This cover keeps dust off a motor's encoder, which travels by parcel. Zero is the floor plate it stands on; X runs from the shaft toward the plug.

The plate is round, radius 14.8, with a nose 20 wide to X 27.5, a porch 16.2 wide to X 33, and ears of radius 3.9 at Y ±22. Posts in the ears end at 3.5, with pilot holes for 2 mm screws. A rim of radius 13.4 and height 1 stands on the side away from the plug.

Inside, a 25.4 disc turns at up to 5.8 high, the shaft ends at 8 (8.7 if pushed), and a reader reaches 9.5. The reader's board, 2.5 to 3.5 high, is 16.6 wide to X 25.8 and 13 wide on to X 31.4. The plug goes in from above at X 30: 2.54 × 12.7, with a ramp 10 wide and 0.55 high toward the shaft. It ends at 16.04, and its latch inside reaches 9.74. Height limit 29; 10,000 yearly.

The plug is the part most easily knocked, so the cover is built round it. The porch has a roof at 11.3 with a window that follows plug and ramp with 0.3 play, but only 0.2 a side across the plug's thickness, so that the plug enters only the right way round. With 0.3 there too, the slot would be 3.14 across, and a plug turned round, 3.09 over body and ramp, would slip through; at 2.94 the slot stops it by 0.15. The cover can shift by 0.15 on its screws, which the 0.2 still allows for. A chamfer leads the plug in when it is the right way round. The roof's underside, at 10.1, clears the latch.

Beside the plug the nose rises to 16.5, slightly above the plug's end. Set down on its back, the motor meets this tower before the plug's body.

PBT-GF30 moulds stiffly at 1.2 mm walls, with 1° of draft so that it leaves the tool. The disc keeps about 0.8 mm to the round part of the wall. The ears are low, with their roofs resting on the posts, so the two screws (holes 2.3) clamp plastic on plastic and don't bend the walls.

CAD program (CadQuery, mm):

```python
"""Encoder cover. z = 0 is the rim, which stands on the base. The plug lies toward -X here.

HOUSING_H, TOWER_H and POST_H count from the base's underside, BASE_T below the rim.
"""

import cadquery as cq

LEAD_IN = 0.3
NOSE_X, NOSE_W = 27.5, 20
HOUSING_R, HOUSING_H = 14.8, 13.3  # over the disc
PORCH_X, PORCH_W = 33, 16.2  # shrouds the plug
TOWER_X, TOWER_H = 21.5, 18.5  # the raised end of the nose
HOUSING_WALL, HOUSING_DRAFT, HOUSING_CORNER, HOUSING_EDGE = 1.2, 1, 1.8, 0.6
BASE_T = 2
EAR_SPAN, EAR_R, POST_H = 44, 3.9, 5.5  # the cover is screwed down by two low ears, at Y 22 and -22
PLASTIC_HOLE = 2.3
HEADER_X = -30
PLUG_W = 12.7
PLUG_T = 2.54
PLUG_PLAY = 0.3
KEY_PLAY = 0.2  # across the plug's thickness; stops a plug that is turned round
RAMP_W = 10
RAMP_H = 0.55


def both_sides(half):
    """A closed outline from its half on +Y."""
    return half + [(x, -y) for x, y in reversed(half) if y]


COVER_SCREWS = both_sides([(0, EAR_SPAN / 2)])


def nose_outline(near, far, wide, inset):
    outline = (
        cq.Sketch()
        .push([(-(near + far) / 2, 0)])
        .rect(far - near - 2 * inset, wide - 2 * inset)
        .reset()
        .vertices()
        .fillet(HOUSING_CORNER - inset)
        .reset()
    )
    return cq.Workplane("XY").placeSketch(outline)


def drafted(outline, high, taper, edge):
    body = outline.extrude(high, taper=taper)
    if edge:
        body = body.faces(">Z").edges().fillet(edge)
    return body


def housing_body(high, inset=0, taper=0, edge=0):
    """The encoder's plan, raised: round over the disc, a nose for the board, a porch for the plug and two ears."""
    round_end = cq.Workplane("XY").circle(HOUSING_R - inset)
    ear_w = 2 * (EAR_R - inset)
    ears = cq.Workplane("XY").slot2D(EAR_SPAN + ear_w, ear_w, 90)
    return (
        drafted(round_end, high, taper, edge)
        .union(drafted(nose_outline(0, NOSE_X, NOSE_W, inset), high, taper, edge))
        .union(drafted(nose_outline(0, PORCH_X, PORCH_W, inset), high, taper, 0 if inset else edge))
        .union(drafted(ears, min(high, POST_H + HOUSING_WALL - BASE_T - inset), taper, edge))
    )


def cover_body(inset=0):
    """The cover's outside, or with an inset its room. The nose's raised end shields the plug from knocks."""
    edge = HOUSING_EDGE / 2 if inset else HOUSING_EDGE
    tower = drafted(nose_outline(TOWER_X, NOSE_X, NOSE_W, inset), TOWER_H - BASE_T - inset, HOUSING_DRAFT, edge)
    return housing_body(HOUSING_H - BASE_T - inset, inset, HOUSING_DRAFT, edge).union(tower)


def plug_window(play):
    """Passes the plug only with its ramp toward the latch."""
    side = PLUG_T / 2 + play - PLUG_PLAY + KEY_PLAY
    ramp = PLUG_T / 2 + RAMP_H + play
    return both_sides(
        [
            (-side, PLUG_W / 2 + play),
            (side, PLUG_W / 2 + play),
            (side, RAMP_W / 2 + play),
            (ramp, RAMP_W / 2 + play),
        ]
    )


roof = HOUSING_H - BASE_T
window = (
    cq.Workplane("XY", origin=(HEADER_X, 0, roof))
    .polyline(plug_window(PLUG_PLAY))
    .close()
    .extrude(-HOUSING_WALL)
)
lead_in = (
    cq.Workplane("XY", origin=(HEADER_X, 0, roof))
    .polyline(plug_window(PLUG_PLAY + LEAD_IN))
    .close()
    .workplane(offset=-LEAD_IN)
    .polyline(plug_window(PLUG_PLAY))
    .close()
    .loft()
)
cover = (
    cover_body()
    .cut(cover_body(HOUSING_WALL))
    .copyWorkplane(cq.Workplane("XY", origin=(0, 0, roof)))
    .pushPoints(COVER_SCREWS)
    .hole(PLASTIC_HOLE)
    .cut(window)
    .cut(lead_in)
)

result = cover
```
